For stepping a value up or down we need a single finger piece over two tact switches, two per unit, 6,000 a year. From the circuit board's face, midway between the switches, in mm: the stems are 9 above and 9 below the middle, their tips 7.3 high, each with 1.6 N and 0.25 of travel; the bodies are 6 square and 3.5 high. The surrounding guide is 13.8 by 28.8 inside and 9 high, and from its two long walls fixed round pivots, 2.5 across, point inward on the middle line at height 4, with 12.2 between their ends, which are chamfered 0.2. The panel's face is at 14.4 and its opening's edges are 15.3 above and below the middle; neighbours to the sides are on a 15 pitch with 14.6 wide heads. It goes in from the front, without tools, and should stand 1 to 2 proud.

The piece must swing on pivots that are already fixed, so it has to spring over them. Two slits in each long side of the skirt free a cheek 7 mm wide with a 2.7 mm hole. A chamfer at the cheek's tip leads it on, together with the pivots' own: the two tips measure 12.4 mm across, 0.1 mm a side more than the pivots leave, and land on the pivots' 0.2 mm chamfers. That allows 0.1 mm off centre, while the guide allows about 0.2, so the piece may need a nudge sideways as it goes in. Each cheek bends about 0.62 mm, which strains the ABS by 1.5 x 1.2 x 0.62 / 9.35² = 1.3% once, at assembly.

Inside, two ribs rest on the stems, so the switches' own springs hold it level. Pressing one end turns it until that switch bottoms: 0.25 mm at the rib's outer edge, 9.5 mm out, is 1.5 degrees. The pivots' 0.1 mm of play can raise that to about 2.1. The rim, 1 mm above the board, then drops about 0.5 mm and still clears. That play may also be felt as a slight rattle.

The head is 14.6 x 28.9 mm, with 0.85 mm to the opening at each end for the swing, and stands 1.5 mm proud. It is injection moulded with draft; a side pin forms the pivot holes, which saves drilling.

CAD program (CadQuery, mm):

```python
"""Rocker."""

import math

import cadquery as cq

EDGE_R = 0.5
CHASSIS_Y = 24
PITCH = 15
KEY = 14.6
KEY_OUT = 1.5
KEY_R = 0.8
PCB_T, STANDOFF_L = 1.6, 8
KEY_Y = CHASSIS_Y - STANDOFF_L - PCB_T
KEY_TOP = KEY_Y + KEY_OUT
SKIRT_H = 1
SKIRT = 13.6
HOLLOW = 11.4
FACE_T = 1.6
ROOT_R = 0.3
STEM_H = 7.3
SLIT = 1.8
PIVOT_BORE = 2.7
PIVOT_H = 4
CHEEK_W, CHEEK_LEAD = 7, (0.5, 0.8)  # a rocker's two cheeks spring over its pivots
ROCKER_V = (9, -9)
ROCKER_SHOULDER_H = 12
ROCK_PLAY = 0.7
RIB_T = 1.1
DRAFT = 0.5
pair = lambda middle, apart: (middle - apart / 2, middle + apart / 2)


def section(width, length, r=0):
    """A rectangle, with rounded corners if r is given."""
    sketch = cq.Sketch().rect(width, length)
    return sketch.vertices().fillet(r).reset() if r else sketch


def drafted(size, start, end, r=0, draft=DRAFT):
    """A moulded block of one size at start, narrowing toward end."""
    wide = section(*size, r)
    if end > start:
        return cq.Workplane("XY", origin=(0, 0, start)).placeSketch(wide).extrude(end - start, taper=draft)
    inset = (start - end) * math.tan(math.radians(draft))
    narrow = section(size[0] - 2 * inset, size[1] - 2 * inset, r - inset if r else 0)
    return (
        cq.Workplane("XY", origin=(0, 0, end))
        .placeSketch(narrow, wide.moved(cq.Location(cq.Vector(0, 0, start - end))))
        .loft()
    )


def key_shell(length, shoulder):
    """A hollow head with a guide skirt, so much longer than a square key."""
    return (
        drafted((KEY, KEY + length), shoulder, KEY_TOP, KEY_R, 1)
        .faces(">Z").edges().fillet(EDGE_R)
        .union(drafted((SKIRT, SKIRT + length), shoulder, SKIRT_H, KEY_R))
        .cut(drafted((HOLLOW, HOLLOW + length), SKIRT_H, KEY_TOP - FACE_T, EDGE_R))
        .faces("|Z").faces(">Z[-2]").edges().fillet(ROOT_R)
    )


rocker = key_shell(PITCH - ROCK_PLAY, ROCKER_SHOULDER_H)
for v in pair(0, CHEEK_W + SLIT):
    rocker = rocker.cut(drafted((PITCH, SLIT), SKIRT_H, ROCKER_SHOULDER_H, draft=1).translate((0, v, 0)))

# lead-in on the outer tip of each cheek, its second leg measured up the drafted wall
slope = math.radians(DRAFT)
tip = SKIRT / 2 - (ROCKER_SHOULDER_H - SKIRT_H) * math.tan(slope)
lead_x = tip + CHEEK_LEAD[1] * math.sin(slope)
lead_z = SKIRT_H + CHEEK_LEAD[1] * math.cos(slope)
lead = (
    cq.Workplane("XZ")
    .polyline([(tip - CHEEK_LEAD[0], SKIRT_H), (lead_x, lead_z), (PITCH / 2, lead_z), (PITCH / 2, SKIRT_H)])
    .close()
    .extrude((CHEEK_W + SLIT) / 2, both=True)
)
rocker = rocker.cut(lead).cut(lead.mirror("YZ"))

for v in ROCKER_V:  # ribs that rest on the stems and centre it
    rocker = rocker.union(drafted((HOLLOW + RIB_T, RIB_T), KEY_TOP - FACE_T, STEM_H).translate((0, v, 0)))

pivot = cq.Workplane("YZ").center(0, PIVOT_H).circle(PIVOT_BORE / 2).extrude(PITCH / 2, both=True)
rocker = rocker.cut(pivot)

result = rocker
```
